This part carries a 60 mm servo motor of about 1.4 kg on a robot arm and lets the belt be tensioned. Datum: shaft axis and the plane shared by the motor's flange and the arm's face; z points to the belt.

The motor centres on a pilot 49.97 mm across and 3 mm high. Its four M4 x 14 screws come from behind through a 7 mm flange, at 45 degrees on a 70 mm circle. The arm has M5 threads at x, y = -37.3, 21.4; 40.1, 21.2; -45.2, -11.3; 36.7, -29, with screw heads on the belt side. The motor must slide at least 7 mm along y. A disc of 30 mm radius spins between z = 6.5 and 10.5. The belt pulls 330 N at z = 23.75, 8 degrees off -y toward -x, as the plate sits turned on the motor. Indoor use, frame near 80 C. 6,000 a year.

6,000 a year of an irregular outline with ears and bosses suits die casting in A380. Draft is 1.5 degrees outside and 3 degrees in cored holes.

The middle is a 3.5 mm web, just thicker than the pilot, bored to 50 mm. The ears are 6.5 mm thick and milled to 6 mm in pads for the M5 screws. Cored slots of 5.7 by 13.7 mm let an M5 screw travel 8.7 mm. Their draft opens them to 6.3 mm at the pads, where a bare 8.5 mm head would rest on 1.1 mm a side and sink into the aluminium, so the plate's drawing calls for a 10 mm washer under each head, which the pads have room for, and 3 N m at most. That clamps with some 3 kN, or 150 MPa under the washer against a yield of 160 MPa, and at a friction of 0.15 the four screws hold 1,800 N against the belt's 330 N. The belt's moment, 330 N x 23.75 mm = 7.8 N m, is small over slots some 40 mm apart.

The M4 screws reach 7 mm past the flange, twice what the web offers, so their threads stand in bosses 10 mm high. Those bosses would come within 1 mm of the disc; their inner sides are cut back to a radius of 31.3 mm, as are the ears' fields. The whole back is milled flat, because motor and arm both seat on it.

The model, in CadQuery:

```python
"""Mounting plate."""

from math import copysign, cos, hypot, radians, sin, tan
import cadquery as cq

LEAD_IN = 0.3
STOCK = 0.4  # on the faces of die castings that are machined
DRAFT_OUT = 1.5
DRAFT_IN = 3
BLEND_R = 0.6  # in the inside corners of castings and mouldings
SQUARE = 60
PILOT_D = 50
WEB_T, EAR_T, PAD_T, BOSS_H = 3.5, 6.5, 6, 10  # heights along the shaft
PLATE_OUTLINE = [  # x, y, corner radius
    (-29, 30, 12), (-43, 32, 6.5), (-43, 11.7, 6.5), (-30, 10.2, 4), (-30, -1.5, 3), (-51, -1.5, 6.5), (-51, -21.2, 6.5),
    (-30, -21.2, 3.2), (-30, -30, 5.2), (29.5, -30, 3.8), (29.5, -37.8, 4), (42.4, -39.6, 6), (42.4, -11, 6.5),
    (30, -8.6, 3), (30, 9.8, 3), (46, 12, 6.5), (46, 31.8, 6.5), (30, 30, 12)]
EAR_ROOTS = [(3, 2), (4, 5), (13, 12), (14, 15)]  # corners of the outline: at an ear's root, and at its tip
SLOT_AT = [(-37.3, 21.4), (40.1, 21.2), (-45.2, -11.3), (36.7, -29)]
SLOT_W, SLOT_L = 5.7, 13.7  # for M5 screws on 10 mm washers, with 8 mm of belt adjustment
PAD_REACH, PAD_W, PAD_L = 7, 14, 44  # machined pads, from the slot's middle toward the shaft
RECESS_R, TOE_R, ROOT_R, CAST_EDGE_R, CAST_BLEND_R = 31.3, 2.3, 1.5, 0.5, 0.8
BOSS_CIRCLE, BOSS_D, BOSS_EDGE_R = 70, 8.4, 0.6
ON_BASE = (True, True, False)


def polar(r, angle):
    return r * cos(radians(angle)), r * sin(radians(angle))


def slope(depth, angle):
    return depth * tan(radians(angle))


def rounded(face, x, y, radius):
    """The face with its corner at (x, y) rounded."""
    corner = min(face.Vertices(), key=lambda v: hypot(v.X - x, v.Y - y))
    return face.fillet2D(radius, [corner])


def outline(corners):
    """A face from corners (x, y) or (x, y, radius)."""
    face = cq.Face.makeFromWires(cq.Wire.makePolygon([cq.Vector(*c[:2]) for c in corners], close=True))
    for x, y, radius in (c for c in corners if len(c) > 2):
        face = rounded(face, x, y, radius)
    return face


def inset(corners, d):
    """The corners (x, y, radius) of the outline that runs d inside a counterclockwise one."""
    moved = []
    for a, b, c in zip(corners[-1:] + corners[:-1], corners, corners[1:] + corners[:1]):
        u = cq.Vector(b[0] - a[0], b[1] - a[1]).normalized()
        v = cq.Vector(c[0] - b[0], c[1] - b[1]).normalized()
        k = d / (1 + u.dot(v))
        moved.append((b[0] - k * (u.y + v.y), b[1] + k * (u.x + v.x), b[2] - copysign(d, u.cross(v).z)))
    return moved


def drafted(wide, narrow, top):
    """A prism from the wide face, below the web, to the narrow one at the top."""
    return cq.Solid.makeLoft([
        wide.outerWire().translate(cq.Vector(0, 0, -STOCK)),
        narrow.outerWire().translate(cq.Vector(0, 0, top)),
    ], True)


BOSS_AT = [polar(BOSS_CIRCLE / 2, 45 + 90 * k) for k in range(4)]


def raised_faces(d):
    """The four corner fields that stand above the web, drawn in by d: each ear's edge runs straight on to the recess, and each field ends in a round toe."""
    corners = list(PLATE_OUTLINE)
    for root, tip in EAR_ROOTS:
        (ax, ay, radius), (bx, by, _) = corners[root], corners[tip]
        corners[root] = (ax + (ax - bx) / 3, ay + (ay - by) / 3, radius)
    recess_r = RECESS_R - slope(WEB_T + STOCK, DRAFT_OUT) + d
    recess = cq.Face.makeFromWires(cq.Wire.makeCircle(recess_r, cq.Vector(0, 0, 0), cq.Vector(0, 0, 1)))
    fields = []
    for face in outline(inset(corners, d)).cut(recess).Faces():
        toe, root = sorted((v for v in face.Vertices() if hypot(v.X, v.Y) < recess_r + 0.01), key=lambda v: abs(v.X))
        face = rounded(face, toe.X, toe.Y, TOE_R - d)
        fields.append(rounded(face, root.X, root.Y, ROOT_R - d))
    return sorted(fields, key=lambda f: (f.Center().x > 0, f.Center().y > 0))


def plate_casting():
    # The web, and the fields' blends into it
    part = cq.Workplane("XY", origin=(0, 0, -STOCK)).box(2 * SQUARE, 2 * SQUARE, WEB_T + STOCK, centered=ON_BASE)
    for wide, narrow in zip(raised_faces(0), raised_faces(slope(EAR_T + STOCK, DRAFT_OUT))):
        field = cq.Workplane(obj=drafted(wide, narrow, EAR_T)).edges(">Z").fillet(CAST_EDGE_R)
        part = part.union(field)
    part = part.edges(cq.selectors.BoxSelector(
        (1 - SQUARE, 1 - SQUARE, WEB_T - 0.01), (SQUARE - 1, SQUARE - 1, WEB_T + 0.01))).fillet(CAST_BLEND_R)
    top = EAR_T + 1
    part = part.intersect(cq.Workplane(obj=drafted(
        outline(PLATE_OUTLINE), outline(inset(PLATE_OUTLINE, slope(top + STOCK, DRAFT_OUT))), top)))

    # Bosses, blended at their feet and cut back where the disc runs
    foot, top = BOSS_D / 2 + slope(BOSS_H - EAR_T, DRAFT_IN), BOSS_H + STOCK
    section = outline([(0, WEB_T), (foot + BLEND_R + 0.05, WEB_T), (foot + BLEND_R, EAR_T), (foot, EAR_T, BLEND_R),
                       (BOSS_D / 2, BOSS_H, BOSS_EDGE_R), (BOSS_D / 2 - 2 * STOCK, top), (0, top)])
    section = section.rotate(cq.Vector(0, 0, 0), cq.Vector(1, 0, 0), 90)
    boss = cq.Workplane(obj=cq.Solid.revolve(section, 360, cq.Vector(0, 0, 0), cq.Vector(0, 0, 1)))
    disc = cq.Workplane(obj=cq.Solid.makeCone(
        RECESS_R, RECESS_R + slope(top - WEB_T, DRAFT_IN), top - WEB_T, cq.Vector(0, 0, WEB_T), cq.Vector(0, 0, 1)))
    for x, y in BOSS_AT:
        part = part.union(boss.translate((x, y, 0)).cut(disc))

    # Cored slots
    grow, shrink = 2 * slope(EAR_T, DRAFT_IN), 2 * slope(STOCK, DRAFT_IN)
    slot = (
        cq.Workplane("XY", origin=(0, 0, -STOCK))
        .slot2D(SLOT_L - shrink, SLOT_W - shrink, 90)
        .workplane(offset=EAR_T + STOCK)
        .slot2D(SLOT_L + grow, SLOT_W + grow, 90)
        .loft(ruled=True)
    )
    for x, y in SLOT_AT:
        part = part.cut(slot.translate((x, y, 0)))
    return part


def pad_edge(x):
    """Where the machined pad of the slot at x begins."""
    return x - copysign(PAD_REACH, x)


part = plate_casting().intersect(cq.Workplane("XY").box(2 * SQUARE, 2 * SQUARE, BOSS_H, centered=ON_BASE))
for x, y in SLOT_AT:
    pad = cq.Workplane("XY").box(PAD_W, PAD_L, 1, centered=ON_BASE)
    part = part.cut(pad.translate((pad_edge(x) + copysign(PAD_W / 2, x), copysign(PAD_L / 2, y), PAD_T)))

r = PILOT_D / 2
part = part.cut(
    cq.Workplane("XZ")
    .polyline([(0, 0), (r + LEAD_IN, 0), (r, LEAD_IN), (r, WEB_T), (0, WEB_T)])
    .close()
    .revolve(360, (0, 0), (0, 1))
)

# M4, for the motor's screws
screw_hole = (
    cq.Workplane("XZ")
    .polyline([(0, 0), (2 + LEAD_IN, 0), (2, LEAD_IN), (2, BOSS_H - LEAD_IN), (2 + LEAD_IN, BOSS_H), (0, BOSS_H)])
    .close()
    .revolve(360, (0, 0), (0, 1))
)
for x, y in BOSS_AT:
    part = part.cut(screw_hole.translate((x, y, 0)))

result = part
```
